The middle of a welding table's 10 mm top needs support from below. Please design the member that runs across it, between two side tubes 50 mm deep whose inner faces are 725 mm apart. It is welded to both, and the top is stitch-welded onto it, level with the side tubes' upper faces.

Measured from its centreline, the nearest tool holes are 50 mm away on each side and 16.15 mm wide. Clamps and nuts must pass below them. Take 3.6 kN spread along its length as the worst load. The side tubes are hollow, and each has a 6 mm air hole facing the end of this member, which must lead their air outside during welding. One goes into each table, 300 a year.

Hollow stock suits this: it carries the load and also serves as the air duct. The tube is S355, 50 mm deep, 25 mm wide and 3 mm thick, sawn square to 725 mm so that it butts against both side tubes with its top and bottom level with theirs.

On its own, without help from the plate, it sees 3600 N x 725 mm / 8 = 326 Nm. That gives about 80 N/mm² at mid length, where the vent weakens it, well under the yield of 355 N/mm². Its 25 mm width leaves 29 mm to the edge of the nearest tool holes, enough for clamps and nuts.

A single 6 mm vent in the underside at mid length lets the whole frame breathe. There it faces away from spatter and dust falling through the top.

The model, in CadQuery:

```python
"""Cross rail."""

import cadquery as cq

WIDTH = 800
SCREW_INSET = 25
RAIL_W, RAIL_H = 25, 50
RAIL_WALL, RAIL_R = 3, 5
VENT = 6  # lets the air out of a tube as it is welded shut
RAIL_Y = WIDTH / 2 - SCREW_INSET
CROSS_L = 2 * RAIL_Y - RAIL_W


def tube(length, width, height, wall, radius):
    """Hollow section along X, about its middle."""
    bar = cq.Workplane("XY").box(length, width, height).edges("|X").fillet(radius)
    bore = (
        cq.Workplane("XY")
        .box(length, width - 2 * wall, height - 2 * wall)
        .edges("|X")
        .fillet(radius - wall)
    )
    return bar.cut(bore)


vent = cq.Workplane("XY", origin=(0, 0, -RAIL_H / 2)).circle(VENT / 2).extrude(RAIL_H / 2)
rail = tube(CROSS_L, RAIL_W, RAIL_H, RAIL_WALL, RAIL_R).cut(vent)

result = rail
```
